This plate closes one side of a link in a lifting chain and holds two hardened pins, 7.92 mm in diameter (h6), 19.05 mm apart. The pins must not turn in it, although joint friction puts about 3 N m on each hole; they enter from the plate's inner face. Measured from the chain's mid-plane, there is room for the plate between 8.3 and 12 mm. Measured from each pin's centre, its ends may reach 9.5 mm, and when the chain folds, a neighbour comes within 7.4 mm of the plate's centreline at mid-length. The plate carries up to 5.25 kN in normal work and must survive 36.7 kN once. Its edge runs on a smooth sheave, outdoors and lightly oiled. A year's output needs 5.4 million.

Two holes must grip hard pins, so the plate is 42CrMo4 strip, 3.2 mm thick, quenched and tempered to about 45 HRC. The holes are 7.84 mm, 0.08 mm under the pin. Gauged to ±0.035 mm, they are always at least 0.036 mm tight.

At 5.4 million a year, reaming is out. The die pierces the holes small, shaves them to size and then blanks the outline.

Round ends of 8.9 mm radius stay inside the 9.5 mm limit and leave 5 mm of metal beside each hole. The section there is 31.9 mm², so 5.25 kN gives 165 MPa and 36.7 kN gives 1,150 MPa, against roughly 1,450 MPa for the steel. The waist narrows to 14.4 mm, which clears the folding neighbour by 0.2 mm and still has more section than the eyes.

The hole mouths are rounded by 0.2 mm on the inner face to lead the pins in. The outline is rounded by 0.4 mm on the other face.

CAD program (FreeCAD, mm):

```python
"""Outer plate. Z = 0 is its inner face, 8.3 mm out from the chain's mid-plane; Z points outward."""

import FreeCAD as App
import Part
from FreeCAD import Vector

PITCH = 19.05
PLATE_H = 17.8
WAIST = 14.4
PLATE_T = 3.2  # standard strip of this size
EDGE_R = 0.4  # die roll of the outline, on one face
MOUTH_R = 0.2  # die roll of the holes, on the other face, where the pin enters an outer plate
PRESS_HOLE = 7.84  # 0.08 tight: the pin sizes and cold-works the hardened bore
LOBE_R = PLATE_H / 2
WAIST_R = ((PITCH / 2) ** 2 + (WAIST / 2) ** 2 - LOBE_R**2) / (PLATE_H - WAIST)  # tangent to both lobes
hole = PRESS_HOLE
spacing = PITCH


def edges_at(shape, z):
    return [e for e in shape.Edges if all(abs(v.Z - z) < 1e-6 for v in e.Vertexes)]


tangent = Vector(PITCH / 2, 0, 0) + Vector(-PITCH / 2, WAIST / 2 + WAIST_R, 0).normalize() * LOBE_R
x, y = tangent.x, tangent.y
outline = Part.Wire([
    Part.Arc(Vector(x, -y, 0), Vector(PITCH / 2 + LOBE_R, 0, 0), Vector(x, y, 0)).toShape(),
    Part.Arc(Vector(x, y, 0), Vector(0, WAIST / 2, 0), Vector(-x, y, 0)).toShape(),
    Part.Arc(Vector(-x, y, 0), Vector(-PITCH / 2 - LOBE_R, 0, 0), Vector(-x, -y, 0)).toShape(),
    Part.Arc(Vector(-x, -y, 0), Vector(0, -WAIST / 2, 0), Vector(x, -y, 0)).toShape(),
])
plate = Part.Face(outline).extrude(Vector(0, 0, PLATE_T))
plate = plate.makeFillet(EDGE_R, edges_at(plate, PLATE_T))

for hx in (-spacing / 2, spacing / 2):
    plate = plate.cut(Part.makeCylinder(hole / 2, PLATE_T + 2, Vector(hx, 0, -1)))

mouths = [e for e in edges_at(plate, 0) if abs(e.Curve.Radius - hole / 2) < 1e-6]
plate = plate.makeFillet(MOUTH_R, mouths)

result = plate
Part.show(result)
```
